Needed: the base plate of a chain-driven turntable for fruit bins, 40 a year. Datum: the turntable's axis, on the plate's top; x points away from the motor.

- Slewing ring on top: outer ring 400 mm diameter, race 338, eight M10 screws on a 185 mm radius, starting at 22.5°. It must sit flat and centred.
- Load through the ring 4.6 kN, 10 kN over ruts.
- Two upright webs, 10 mm thick, inner faces 96 mm from the middle, are welded on from below.
- Gear motor underneath, shaft at x = -334.8, two M10 bolts at ±45 mm in x. A 120 x 60 mm nut plate on top clamps it.
- Chain 08B-1, wheels of 15 and 95 teeth, outer radii with the chain on 36 and 198 mm. Wear must be taken up until two links can come out.
- The plate carries a guard round the chain, 10 mm clear of it.
- M12 x 1 sensor at x = 114.

I start from the load path. The ring's screws lie up to 65 mm outside the webs. Half of 10 kN on that lever, over some 360 mm of plate 13 mm thick, gives about 32 MPa, so 15 mm mild steel does, with 2 mm to spare for a milled seat. The outline is laser-cut. The seat, 400.1 mm across, is milled after welding, because the welds pull the plate. Four 9 mm holes on a 92 mm radius hold it down on the mill.

The outline follows the chain: a 210 mm radius round the table and 76 mm round the motor, joined by straights. The guard can then lie on the edge, held by six tapped M5 holes, 12 mm from the large wheel's chain.

Two links are worth about 14.5 mm of centre distance, so the motor's slots allow 15 mm outward and 2 mm inward. At full travel the nut plate ends 75 mm from the shaft's first position, just inside the edge. A 120 mm hole opens the middle.

CAD program (CadQuery, mm):

```python
"""Tilt plate. Drawn about the pinion, with its underside on z = 0; the turntable's axis lies at x = 334.8, and the plate's top at z = 15. The seat that centres the slewing ring is milled after welding."""

import math
import cadquery as cq

TILT_PLATE_T = 15
RING_SEAT = 2
INDEX_R = 114
RING_OD = 400
RING_RACE = 338
RING_OUTER_R = 185
RING_BOLTS = 8
RING_GROOVE = (RING_OD + 0.1, RING_RACE - 6)
CHAIN_PITCH = 12.7
PINION_TEETH = 15
TABLE_TEETH = 95
TABLE_LINKS = 114
BAND_R = (76, 210)
BAND_SCREW_U = (40, 280)
BAND_SCREW_ANGLE = 15
CHAIN_TAKE_UP = (-2, 15)
CLAMP_HOLE_R, CLAMP_HOLE_ANGLE = 92, 30  # four holes, nearer the turntable's axis than the sensor, hold the plate down on the mill
FLANGE_BOLT = 45
PITCH = {3: 0.5, 5: 0.8, 6: 1, 8: 1.25, 10: 1.5, 12: 1.75, 14: 2, 16: 2, 20: 2.5}  # ISO metric coarse
CLEAR = {3: 3.2, 5: 5.5, 6: 6.6, 8: 9, 10: 11, 12: 13, 14: 15.5, 16: 17.5}


def polar(r, angle, centre=(0, 0)):
    return centre[0] + r * math.cos(math.radians(angle)), centre[1] + r * math.sin(math.radians(angle))


def turned_by(point, angle, centre=(0, 0)):
    return polar(point[1], angle + 90, polar(point[0], angle, centre))


def pitch_r(teeth):
    return CHAIN_PITCH / 2 / math.sin(math.pi / teeth)


def chain_centres(teeth, links):
    """Centre distance from the pinion."""
    r1, r2, centres = pitch_r(PINION_TEETH), pitch_r(teeth), links * CHAIN_PITCH / 2
    for _ in range(40):
        lean = math.degrees(math.asin((r1 - r2) / centres))
        run, wrap = centres * math.cos(math.radians(lean)) / CHAIN_PITCH, teeth * (0.5 - lean / 180)
        centres += (links - 2 * run - wrap - PINION_TEETH * (0.5 + lean / 180)) * CHAIN_PITCH / 2
    return centres


TABLE_CENTRES = chain_centres(TABLE_TEETH, TABLE_LINKS)
BAND_TURN = math.degrees(math.acos((BAND_R[0] - BAND_R[1]) / TABLE_CENTRES))


def loop_round(r1, r2, centres):
    """The figure that a band makes round two wheels, at the origin and at x = centres."""
    turn = math.degrees(math.acos((r1 - r2) / centres))
    return (
        cq.Workplane("XY")
        .moveTo(*polar(r1, turn))
        .threePointArc((-r1, 0), polar(r1, -turn))
        .lineTo(*polar(r2, -turn, (centres, 0)))
        .threePointArc((centres + r2, 0), polar(r2, turn, (centres, 0)))
        .close()
    )


def tapped(point, angle, d, depth):
    """A blind thread into the plate's edge, drilled three pitches deeper, that ends in the drill's point."""
    drill, drill_depth = d - PITCH[d], depth + 3 * PITCH[d]
    inward = polar(-1, angle)
    plane = cq.Plane(origin=(*point, TILT_PLATE_T / 2), xDir=(*inward, 0), normal=(0, 0, 1))
    return (
        cq.Workplane(plane)
        .polyline([
            (0, 0),
            (0, d / 2),
            (depth, d / 2),
            (depth, drill / 2),
            (drill_depth, drill / 2),
            (drill_depth + 0.3 * drill, 0),
        ])
        .close()
        .revolve(360, (0, 0), (1, 0))
    )


def band_screws(s):
    """Where the screws of one half of the guard enter the tilt plate's edge, about the pinion, and the angle at which they point outward."""
    flank, back = s * BAND_TURN, s * BAND_SCREW_ANGLE
    return [(turned_by((BAND_R[0], -s * u), flank), flank) for u in BAND_SCREW_U] + [(polar(BAND_R[1], back, (TABLE_CENTRES, 0)), back)]


axis, (near, far) = (TABLE_CENTRES, 0), CHAIN_TAKE_UP
plate = (
    loop_round(*BAND_R, TABLE_CENTRES)
    .extrude(TILT_PLATE_T)
    .faces(">Z")
    .workplane(origin=(0, 0, TILT_PLATE_T))
    .pushPoints([axis])
    .circle(RING_GROOVE[0] / 2)
    .circle(RING_GROOVE[1] / 2)
    .cutBlind(-RING_SEAT)
    .pushPoints([axis])
    .hole(120)
    .pushPoints([polar(RING_OUTER_R, 22.5 + 45 * k, axis) for k in range(RING_BOLTS)])
    .hole(10)
    .pushPoints([polar(CLAMP_HOLE_R, CLAMP_HOLE_ANGLE + 90 * k, axis) for k in range(4)])
    .hole(CLEAR[8])
    .pushPoints([polar(INDEX_R, 0, axis)])
    .hole(12)
)
for x, width in ((FLANGE_BOLT, CLEAR[10]), (0, 32)):  # the gear motor slides to tension the chain
    plate = plate.cut(
        cq.Workplane("XY")
        .center(-(near + far) / 2, 0)
        .slot2D(2 * x + far - near + width, width)
        .extrude(TILT_PLATE_T)
    )
for point, angle in band_screws(-1) + band_screws(1):
    plate = plate.cut(tapped(point, angle, 5, 12))

result = plate
```
